This part ties an actuator's screw bearings to the fixed pin, so all the thrust runs through it: 5000 N either way, 7400 N in a jam.

Depths count inward from the rear cover's outer face.
- Pin: 12 mm, crosswise at −22, in a fork 27 wide with its floor at −42. The unit swings on it.
- Cover: 27 mm bore through a 6 mm wall, then a twelve-point seat for a hexagon of 36 across flats, 5 deep. A 27x2 O-ring lies in a recess in the seat's floor, 32.4 in diameter and 1.5 deep.
- Outside, a nut M27x1.5, 6.5 thick, clamps the cover.
- Bearings: two, 12x32x10, from 11 to 31. A cap with an M38x1.5 thread presses on their front face.
- The screw's lock nut, 18.5 over its corners, and the screw's end reach back to −1.5.

Wet outdoor use. 3,000 a year.

Thrust enters at the bearings and leaves at the pin, so one solid piece should join them. It is turned from C45 and zinc-plated; only the hexagon and the pin hole are milled.

The bearing cup is 40 outside, 38 at its thread, and 32 inside. It ends at 29.5, 1.5 short of the bearings' front face, so the cap clamps the rings and not the cup. A 20 mm bore behind the bearings takes the lock nut and stops at −2.5, 1 mm clear of the screw's end.

The weakest section is the thread's run-out groove, 24.8 over that bore: 7400 N / 169 mm² = 44 MPa, which leaves C45 ample room for the nut's clamping.

The stud is 25 mm thick for the 27 mm fork and ends 13 behind the pin. Its corners swing 17.4 from the pin's centre, inside the 20 to the fork's floor. The 12.1 hole has flared mouths.

The model, in build123d:

```python
"""Rear mount."""

from math import dist
from build123d import *

PIN_HOLE = 12.1
PIN_MOUTH = 14
REAR_PIN_AT = -22
SEAT_AT = 6
INDEX_AF = 36
INDEX_DEPTH = 5
MOUNT_HOLE = 27
MOUNT_LEAD_IN = 0.5
BEARING, BEARING_AT = (12, 32, 10), 11  # 7201 B
MOUNT_THREAD = (27, 1.5)
CAP_THREAD = (38, 1.5)
MOUNT_NUT_HEIGHT = 6.5
INDEX_END = SEAT_AT + INDEX_DEPTH + 1
MOUNT_STEPS = [(25, -35, -MOUNT_NUT_HEIGHT, 1, 0), (MOUNT_THREAD[0], -MOUNT_NUT_HEIGHT, 0.2, 1, 0), (24.8, 0.2, 2.4),
               (MOUNT_HOLE - 0.06, 2.4, SEAT_AT, MOUNT_LEAD_IN, 0), (40, SEAT_AT, 17, 0.5, 0), (35.8, 17, 20), (CAP_THREAD[0], 20, 29.5, 0, 1)]
MOUNT_BORES = [(20, -2.5, BEARING_AT - 1), (25, BEARING_AT - 1, BEARING_AT), (BEARING[1], BEARING_AT, 29.5, 0, 0.5)]


def polygon(points, plane=Plane.XY, radius=0):
    area = sum(a[0] * b[1] - a[1] * b[0] for a, b in zip(points, points[1:] + points[:1]))
    with BuildSketch(plane) as sketch:
        Polygon(*(points if area > 0 else points[::-1]), align=None)
        if radius:
            fillet(sketch.vertices(), radius)
    return sketch.sketch


def level(z):
    return Plane.XY.offset(z)


def contour(steps, inside=False):
    """The (diameter, z) corners along a table of steps."""
    points, way = [], 2 if inside else -2
    for d, start, end, *edges in steps:
        first, last = edges or (0, 0)
        for point in ((d + way * first, start), (d, start + abs(first)), (d, end - abs(last)), (d + way * last, end)):
            if not points or dist(point, points[-1]) > 1e-6:
                points.append(point)
    return points


def section(steps, bores=()):
    """The half section of a turned piece."""
    inner = contour(bores, inside=True) or [(0, steps[0][1]), (0, steps[-1][2])]
    return polygon([(d / 2, z) for d, z in contour(steps) + inner[::-1]], Plane.XZ)


def bore_section(bores):
    side = [(d / 2, z) for d, z in contour(bores, inside=True)]
    return polygon([(0, side[0][1]), *side, (0, side[-1][1])], Plane.XZ)


def hexagon(across_flats, z=0, turn=0):
    with BuildSketch(level(z)) as sketch:
        RegularPolygon(across_flats / 2, 6, major_radius=False, rotation=turn)
    return sketch.sketch


def pin_hole(diameter, z):
    """The half section of a countersunk hole across a round bar."""
    r, edge = diameter / 2, (PIN_MOUTH - PIN_HOLE) / 2
    side = [(r + 1, z), (r + 1, z + PIN_MOUTH / 2 + 1), (r - edge, z + PIN_HOLE / 2)]
    return polygon([*side, *[(-x, h) for x, h in reversed(side)]], Plane.XZ)


with BuildPart() as mount:
    revolve(section(MOUNT_STEPS), Axis.Z)
    revolve(bore_section(MOUNT_BORES), Axis.Z, mode=Mode.SUBTRACT)
    with BuildSketch(level(SEAT_AT)):
        Circle(INDEX_AF)
        add(hexagon(INDEX_AF), mode=Mode.SUBTRACT)
    extrude(amount=INDEX_END - SEAT_AT, mode=Mode.SUBTRACT)
    revolve(pin_hole(MOUNT_STEPS[0][0], REAR_PIN_AT), Axis((0, 0, REAR_PIN_AT), (1, 0, 0)), mode=Mode.SUBTRACT)

result = mount.part
```
